Fill the thumb of a prosthetic hand's silicone glove with something firm, so that it can press with 100 N at its tip, near (88, 73). Coordinates are x, y in the hand's plane, z across it.

Inside the glove the thumb is oval. Centre, half depth × half width, heading:
- (54.5, 35.5, 16.5): 22 × 13, 77°
- (64.5, 49.5, 15): 13.5 × 10, 62°
- (74, 62, 15): 10.5 × 8.5, 52°
- (84.5, 70.5, 15.5): 8.3 × 7, 44°
- (91.5, 75.5, 16): 6.3 × 5.8, 42°, then a round tip

Two steel levers carry it. They turn about (49, 27.5), point at 53° and are 38 mm long, tapering from 11 to 6 mm wide. They lie at z 7.8 to 11.8 and 18.2 to 22.2.

The glove's web toward the fingers must stay soft: nothing hard below y = 37, or below a line from (51, 37) to (92, 63). 50 a year.

The shape is given by the glove, and it is a free form with two deep slots. Printed in PA12 powder it needs no tool, and it can be solid, because it is small.

The core follows the glove's inside with 0.25 mm of air, so the glove rolls on without bunching. It ends in the same round tip.

Two slots, 4.2 mm wide, take the levers with 0.1 mm on each face and about 0.15 mm at the edges. That is a film for adhesive, so no screw has to pass through the thumb. The levers end near (72, 58), about 22 mm from the load. There 100 N gives 2.2 N m on an oval of 10.2 × 8.2 mm half axes, about 3 MPa, which is little for nylon.

At the root the core is cut off at y = 38 and along a slope from (51, 38) to (92, 64). The web beyond stays empty and can fold as the thumb moves.

The model, in build123d:

```python
"""Thumb core."""

import math
from functools import cache
from build123d import *

CUT = Mode.SUBTRACT


def section(x, y0, y1, z0, z1, back, front, mid):
    """The outline across X, widest at y = mid. back, front: 2 is an ellipse, 4 is nearly square."""
    points = []
    for k in range(32):
        c, s = math.cos(k * math.pi / 16 + 3.5), math.sin(k * math.pi / 16 + 3.5)
        n, reach = (front, y1 - mid) if c > 0 else (back, mid - y0)
        r = (abs(c) ** n + abs(s) ** n) ** (-1 / n)
        points.append(Vector(x, mid + reach * r * c, (z0 + z1) / 2 + (z1 - z0) / 2 * r * s))
    return Wire([Edge.make_spline(points, periodic=True, parameters=list(range(33)))])


def even(rows, count=24):
    """Rows at even steps, on curves that pass through the given ones and never overshoot them."""
    steps = [math.hypot(b[0] - a[0], max(abs(v - u) for u, v in zip(a[1:5], b[1:5]))) for a, b in zip(rows, rows[1:])]
    rates = [[(v - u) / h for u, v in zip(a, b)] for a, b, h in zip(rows, rows[1:], steps)]
    slopes = [rates[0], *([2 * p * q / (p + q) if p * q > 0 else 0 for p, q in zip(a, b)] for a, b in zip(rates, rates[1:])), rates[-1]]
    out = []
    for i in range(count):
        s, k = i * sum(steps) / (count - 1), 0
        while k < len(steps) - 1 and s > steps[k]:
            s, k = s - steps[k], k + 1
        t, h = s / steps[k], steps[k]
        out.append([(1 + 2 * t) * (1 - t) ** 2 * a + t * (1 - t) ** 2 * h * p + t * t * (3 - 2 * t) * b + t * t * (t - 1) * h * q for a, b, p, q in zip(rows[k], rows[k + 1], slopes[k], slopes[k + 1])])
    return out


def outline(points):
    """A face through corners (x, y) or (x, y, corner radius)."""
    face = Face(Wire.make_polygon([p[:2] for p in points]))
    for p in (p for p in points if len(p) > 2):
        face = face.fillet_2d(p[2], [min(face.vertices(), key=lambda v: math.hypot(v.X - p[0], v.Y - p[1]))])
    return face if face.normal_at().Z > 0 else -face


def slab(points, low, high, plane=Plane.XY, mode=Mode.ADD):
    """Extrudes an outline between two heights into the piece being built."""
    return extrude(plane.offset(low) * (outline(points) if isinstance(points, list) else points), amount=high - low, dir=plane.z_dir, mode=mode)


def polar(radius, angle):
    return radius * math.cos(math.radians(angle)), radius * math.sin(math.radians(angle))


THUMB = ((56, -2, 14.5, 36, 16.5, 84), (52, 10, 16.5, 42, 20, 84), (48.5, 22, 17.5, 37, 19, 83), (54.5, 35.5, 16.5, 24, 15, 77), (64.5, 49.5, 15, 15.5, 12, 62), (74, 62, 15, 12.5, 10.5, 52), (84.5, 70.5, 15.5, 10.3, 9, 44), (91.5, 75.5, 16, 8.3, 7.8, 42))


@cache
def digit(rows, wall=0.0):
    """A finger or thumb through oval sections, with a round tip."""
    rows = [(x, y, z, a - wall, b - wall, heading) for x, y, z, a, b, heading in rows]
    x, y, z, a, b, heading = rows[-1]
    tip = [(x + dx, y + dy, z, a * f, b * f, heading) for f in (0.95, 0.87, 0.75, 0.6, 0.45, 0.3, 0.15) for dx, dy in [polar(a * math.sqrt(1 - f * f), heading)]]
    return Solid.make_loft([Pos(x, y, z) * Rot(0, 0, heading) * section(0, -a, a, -b, b, 2.1, 2.1, 0) for x, y, z, a, b, heading in even(rows + tip, 32)])


THUMB_PIVOT = (49, 27.5)
CHASSIS_Z = (12, 18)
LEVER_T = 4
LOWER_Z = CHASSIS_Z[0] - 0.2 - LEVER_T
UPPER_Z = CHASSIS_Z[1] + 0.2
THUMB_WAY = 53
LEVER_L = 38
CORE = 2.25
THUMB_ROOT_Y = 38
ON_THUMB = Pos(*THUMB_PIVOT) * Rot(0, 0, THUMB_WAY)
LEVER_SLOT = [(0, -5.65), (LEVER_L + 0.5, -3.13), (LEVER_L + 0.5, 3.13), (0, 5.65)]

with BuildPart() as core:
    add(digit(THUMB, CORE))
    slab([(-60, -60), (150, -60), (150, 64), (92, 64), (51, THUMB_ROOT_Y), (-60, THUMB_ROOT_Y)], -50, 60, mode=CUT)
    for z in (LOWER_Z, UPPER_Z):
        slab(LEVER_SLOT, z - 0.1, z + LEVER_T + 0.1, Plane(ON_THUMB), CUT)

result = core.part
```
